Front half of a toy robot's hip shell. It hides the hip mechanism, carries the infrared receiver and locates the chest.

Datum: middle of the hip axis; positions are (sideways, forward, up), mm.
- The rear half meets it in the plane of the axis, with an inner lip 0.8 thick and 0.8 long. Two 2.6 tapping screws come from behind at (±8.5, 14, 22.5).
- Thighs fill 15 to 62 sideways and, with their trim, 27 forward, and swing ±10°.
- The mechanism inside reaches 21 forward.
- The chest's underside lies 27 up at 30 forward, rising to 32 at the middle. Its two pegs, 5 thick, point backward at (±28, 33) and end 21.5 forward.
- Receiver body 6 × 6.8 × 3, front face at (0, 32, 5), with a 4 lens.
- A belt plate has two 5 mm pads at (±8.3, 12.3 up).
- Wires pass up into the chest. So do two moving arm rods, 3 × 5, which run at 35.5 to 38.5 sideways and reach 11 forward at the waist.
- 120,000 a year; indoor use.

This is a cover that also locates three neighbours, so I make it a 1.7 mm ABS shell in a two-plate mould that opens forward and back. A rebate at the seam takes the rear half's lip.

The leg openings start about 15 mm from the centre at the crotch and climb outward to the flanks. The thighs swing out below while the shell still hides the hips.

Two 5.2 mm bosses with 2.08 mm pilots run from the screw plane to the front wall. Two ears, 8 mm across and 9 mm deep, stand on webs at the waist. Their holes start at 5.35 mm, so the chest's pegs slide in and are held against lifting.

The receiver sits in a 6.2 × 7 mm pocket behind a 4.4 mm hole. Two 5.3 mm holes take the belt plate's pads. An opening in the deck, 42 mm to each side, lets the wires through and clears the arm rods.

The model, in CadQuery:

```python
"""Pelvis front. z is the height over the floor, with the hip axis at y = 0, z = 168; forward is -y."""

from math import atan2, copysign, cos, dist, hypot, pi, radians, sin, tan
import cadquery as cq

Y = cq.Vector(0, 1, 0)
Z = cq.Vector(0, 0, 1)
WALL, LIP, LAP = 1.7, 0.8, 0.8  # shell wall, and the lip of its seam
SKIN_DRAFT, DRAFT, PIN_DRAFT = 1.5, 0.8, 0.6
BOSS_D = 5.2
PILOT_D = 2.08
STAKE_D = 4.0
PELVIS = [(136, 13, -10, 10, 2.4), (141, 27, -22, 22, 2.6), (152, 43, -31, 31, 2.9), (168, 54.5, -35.5, 35.5, 3), (184, 57.5, -36.5, 36, 2.9), (194, 55, -36.5, 35, 2.7), (202, 45, -33, 31, 2.5)]
CROTCH_Z = 137.5
LEG_HOLE = [(70, 201), (48.5, 178.5, 60), (31.5, 159.5, 60), (15.5, 146, 8), (14, 125), (70, 125)]
WAIST = [(-70, 100), (-70, 194.4), (-30, 195), (-2, 200), (2, 200), (30, 195), (70, 194.4), (70, 100)]  # (y, z) under the waist seam
WAIST_HOLE = (42, 29)  # half width and depth
WAIST_PEGS, WAIST_EAR = [(x, 201) for x in (-28, 28)], (-28.5, -19.5, 8)  # the chest is pegged into two ears: their front, back and size
PELVIS_SCREWS = [(-8.5, 190.5), (8.5, 190.5)]
TRIANGLE_PEGS = [(x, -33, 180.3) for x in (-8.3, 8.3)]
RECEIVER = (0, -32, 173)  # infrared receiver behind the belt plate


def boss(tip, way, d, length, draft=PIN_DRAFT):
    """A boss or a core pin: d across at its tip, and growing by its draft along way."""
    return cq.Solid.makeCone(d / 2, d / 2 + length * tan(radians(draft)), length, cq.Vector(*tip), way)


def brick(x0, x1, y0, y1, z0, z1):
    return cq.Workplane("XY", origin=(x0, y0, z0)).box(x1 - x0, y1 - y0, z1 - z0, centered=False)


def outline(plane, points, inset=0.0):
    """A closed outline on a plane through (u, v) or (u, v, corner radius), drawn in by inset."""
    ps, n = [cq.Vector(p[0], p[1], 0) for p in points], len(points)
    hand = copysign(1, sum(a.cross(b).z for a, b in zip(ps, ps[1:] + ps[:1])))
    ways = [(ps[(k + 1) % n] - ps[k]).normalized() for k in range(n)]
    corners = []
    for k, p in enumerate(ps):
        a, b = ways[k - 1], ways[k]
        p, bend = p + Z.cross(a + b) * (hand * inset / (1 + a.dot(b))), atan2(a.cross(b).z, a.dot(b))
        if len(points[k]) < 3:
            corners.append([plane.toWorldCoords(p)])
            continue
        r = max(points[k][2] - inset * copysign(1, bend * hand), 0.2)
        leg = r * tan(abs(bend) / 2)
        arc = (p - a * leg, p + (b - a).normalized() * (r * (1 / cos(bend / 2) - 1)), p + b * leg)
        corners.append([plane.toWorldCoords(q) for q in arc])
    edges = []
    for c, following in zip(corners, corners[1:] + corners[:1]):
        if len(c) > 1:
            edges.append(cq.Edge.makeThreePointArc(*c))
        if (c[-1] - following[0]).Length > 1e-6:
            edges.append(cq.Edge.makeLine(c[-1], following[0]))
    return cq.Wire.assembleEdges(edges)


def prism(name, points, a, b, draft=0.0, inset=0.0):
    """The outline at a along the plane's normal, drawn on to b and narrowing by its draft."""
    near = cq.Workplane(name).workplane(offset=a).plane
    far = cq.Workplane(name).workplane(offset=b).plane
    first = outline(near, points, inset)
    if draft:
        last = outline(far, points, inset + abs(b - a) * tan(radians(draft)))
        solid = cq.Solid.makeLoft([first, last], True)
    else:
        solid = cq.Solid.extrudeLinear(first, [], near.zDir * (b - a))
    return cq.Workplane(obj=solid)


def along_y(points, y0, y1, draft=0.0):
    return prism("XZ", points, -y0, -y1, draft)


def rect(u0, u1, v0, v1):
    return [(u0, v0), (u1, v0), (u1, v1), (u0, v1)]


def row_curve(z, half, high, n, past):
    """The front half of a section at z, with a skirt past the parting; n is 2 for an ellipse and more for a fuller one. It leans in by the draft."""
    lean = min(tan(radians(SKIN_DRAFT)) * high, half / 2)
    turns = [k * pi / 120 for k in range(121)]
    rise = [abs(sin(t)) ** (2 / n) if 0 < k < 120 else 0 for k, t in enumerate(turns)]
    fine = [(-(half - lean * r) * copysign(abs(cos(t)) ** (2 / n), cos(t)), -high * r) for t, r in zip(turns, rise)]
    run = [0]
    for a, b in zip(fine, fine[1:]):
        run.append(run[-1] + dist(a, b))
    step = run[-1] / 12
    inner = []
    for k in range(1, 12):
        s = run[-1] * k / 12
        i = max(j for j in range(120) if run[j] <= s)
        inner.append([a + (b - a) * (s - run[i]) / (run[i + 1] - run[i]) for a, b in zip(fine[i], fine[i + 1])])
    points = [cq.Vector(p[0], p[1], z) for p in (fine[0], *inner, fine[-1])]
    leave, arrive = [cq.Vector(lean, w * high, 0).normalized() * step for w in (-1, 1)]
    points = [points[0] - leave * past, *points, points[-1] + arrive * past]
    curve = cq.Edge.makeSpline(points, tangents=[leave, arrive], parameters=[-past, *range(13), 12 + past], scale=False)
    return cq.Wire.assembleEdges([curve, cq.Edge.makeLine(points[-1], points[0])])


def even(rows, count):
    """Rows at even steps, on curves that pass through the given ones and never overshoot them."""
    steps = [hypot(b[0] - a[0], max(abs(v - u) for u, v in zip(a[1:4], b[1:4]))) for a, b in zip(rows, rows[1:])]
    rates = [[(v - u) / h for u, v in zip(a, b)] for a, b, h in zip(rows, rows[1:], steps)]
    slopes = [rates[0], *([2 * p * q / (p + q) if p * q > 0 else 0 for p, q in zip(a, b)] for a, b in zip(rates, rates[1:])), rates[-1]]
    out = []
    for i in range(count):
        s, k = i * sum(steps) / (count - 1), 0
        while k < len(steps) - 1 and s > steps[k]:
            s, k = s - steps[k], k + 1
        t, h = s / steps[k], steps[k]
        out.append([(1 + 2 * t) * (1 - t) ** 2 * a + t * (1 - t) ** 2 * h * p + t * t * (3 - 2 * t) * b + t * t * (t - 1) * h * q
                    for a, b, p, q in zip(rows[k], rows[k + 1], slopes[k], slopes[k + 1])])
    return out


def pelvis_body(wall, count=13):
    """The smooth front half through the rows of PELVIS, its skin set in by wall. It reaches a little past the parting, y = 0."""
    rows = even(PELVIS, count)
    sections = []
    for k, (z, half, front, _, n) in enumerate(rows):
        a, b = rows[max(k - 1, 0)], rows[min(k + 1, count - 1)]
        side_wall, front_wall = [wall * min(hypot(1, (b[i] - a[i]) / (b[0] - a[0])), 2.5) for i in (1, 2)]
        sections.append(row_curve(z, half - side_wall, -front - front_wall, n, 1.3 + wall / 8))
    return cq.Workplane(obj=cq.Solid.makeLoft(sections))


def waist(lift=0.0):
    return prism("YZ", WAIST, -90, 90, inset=-lift)


def pelvis_skin(wall):
    """The body under the waist and over the crotch, whose floor has draft."""
    low, drop = CROTCH_Z + wall, tan(radians(DRAFT))
    over = (
        cq.Workplane("YZ")
        .polyline([(25, low - 25 * drop), (-80, low + 80 * drop), (-80, 300), (25, 300)])
        .close()
        .extrude(90, both=True)
    )
    return pelvis_body(wall).intersect(waist(-wall).intersect(over))


def pilot(x, y, z, depth, lead=0.3):
    """A drafted hole for a screw, PILOT_D across at its chamfered mouth."""
    r = PILOT_D / 2
    return (
        cq.Workplane("XY", origin=(x, y, z))
        .polyline([(0, 0.2), (r + lead + 0.2, 0.2), (r, -lead), (r - depth * tan(radians(PIN_DRAFT)), -depth), (0, -depth)])
        .close()
        .revolve(360, (0, 0, 0), (0, 1, 0))
    )


way, (x, y, z) = -Y, RECEIVER

# the hollow, less the screw bosses and the receiver's block
core = pelvis_skin(WALL)
for u, v in PELVIS_SCREWS:
    core = core.cut(boss((u, -14, v), way, BOSS_D, 60))
core = core.cut(along_y(rect(-4.3, 4.3, z - 4.7, z + 4.7), y + 3, -45, -DRAFT))
part = pelvis_skin(0).cut(core)

# the parting, and the rebate for the lip
rebate = pelvis_skin(WALL - LIP - 0.08).intersect(brick(-100, 100, -LAP, 0.5, 100, 250))
part = part.cut(brick(-100, 100, 0, 60, 100, 250).union(rebate))

# openings for the legs, and through the waist
leg = along_y(LEG_HOLE, 6, -60, DRAFT)
part = part.cut(leg).cut(leg.mirror("YZ"))
w, d = WAIST_HOLE
opening = prism("XY", [(w + 0.3, 9), (w, -12, 12), (20, -d, 20), (-20, -d, 20), (-w, -12, 12), (-w - 0.3, 9)], 190, 204)
part = part.cut(opening.intersect(waist(0.3)).cut(waist(-WALL - 0.3)))

# each ear is a boss along y on a web, which stands on the deck and runs on under it to the wall
far, near, size = WAIST_EAR
middle = pelvis_skin(WALL / 2)
for u, v in WAIST_PEGS:
    web = along_y(rect(u - 1, u + 1, 190, v), far, near, -PIN_DRAFT).cut(waist(-WALL / 2))
    rib = along_y(rect(u - 0.6, u + 0.6, 192.5, v), near, -45, -PIN_DRAFT).intersect(middle)
    part = part.union(boss((u, far, v), Y, size, near - far)).union(web).union(rib)
    part = part.cut(boss((u, far - 0.1, v), Y, BOSS_D + 0.15, 10))

for u, v in PELVIS_SCREWS:
    part = part.cut(pilot(u, -14, v, 19))
for px, py, pz in TRIANGLE_PEGS:
    part = part.cut(boss((px, py + 3, pz), way, STAKE_D + 1.3, 10))
part = part.cut(brick(-3.1, 3.1, y, y + 4, z - 3.5, z + 3.5)).cut(boss((x, y + 0.5, z), way, 4.4, 9))

result = part
```
